Beside each car seat on a test fixture a steel stand holds the outer anchor of the seat belt, and this part is the stand's top. The stand is an upright 10 mm plate whose level top edge is 69 mm long. The belt's M12 anchor bolt stands upright on the line of that edge, 75 mm from its inner end and so 6 mm beyond its outer end. The belt holds a water dummy and pulls upward with up to 1.2 kN. Indoors, bare steel; 24 a year.

The stand's edge is only 10 mm wide, so the anchor needs a level plate welded on top. Mild steel S235 welds to the stand directly, and laser cutting gives outline and hole in one go.

The plate is 98 × 90 mm and 6 mm thick. It starts 3 mm before the stand's inner end and runs 26 mm past the outer one, so the 13.5 mm bolt hole has metal all round it. With the stand's corner relieved by 8 mm, as below, the pull of 1.2 kN acts 14 mm beyond the stand's support. The stand is narrow, so I count only 30 mm of the plate's width, which the hole does not reach there: 16,800 / 180 = 93 MPa, against a yield strength of 235 MPa. The corners have a 6 mm radius to spare the webbing.

One weakness comes with the bolt's position: a standard M12 nut below would overlap the stand by 3 mm, by 4.4 mm when its corners turn past, and its washer by 6 mm. The stand's corner has to be relieved there, 8 mm inward and 25 mm down, before the plate is welded on.

The part in build123d (millimetres):

```python
"""Belt plate. Its underside lies on z = 0; x runs outward along the stand's edge, whose inner end is at x = -22."""

from build123d import *

FLOOR_T = 6
STAND_TOP = (98, 90)
CLEAR = {3: 3.2, 4: 4.5, 5: 5.5, 6: 6.6, 8: 9, 10: 11, 12: 13.5, 16: 17.5, 20: 22}


def flat_piece(outline, thickness, holes=(), corner=0):
    """A laser-cut plate; holes are (diameter, places)."""
    with BuildPart() as piece:
        with BuildSketch() as blank:
            Polygon(*outline, align=None)
            if corner:
                fillet(blank.vertices(), corner)
            for d, places in holes:
                with Locations(*places):
                    Circle(d / 2, mode=Mode.SUBTRACT)
        extrude(amount=thickness)
    return piece.part


def oblong(x0, x1, y0, y1):
    return [(x0, y0), (x1, y0), (x1, y1), (x0, y1)]


w, l = STAND_TOP

result = flat_piece(oblong(-25, w - 25, -l / 2, l / 2), FLOOR_T, [(CLEAR[12], [(w - 45, 0)])], 6)
```
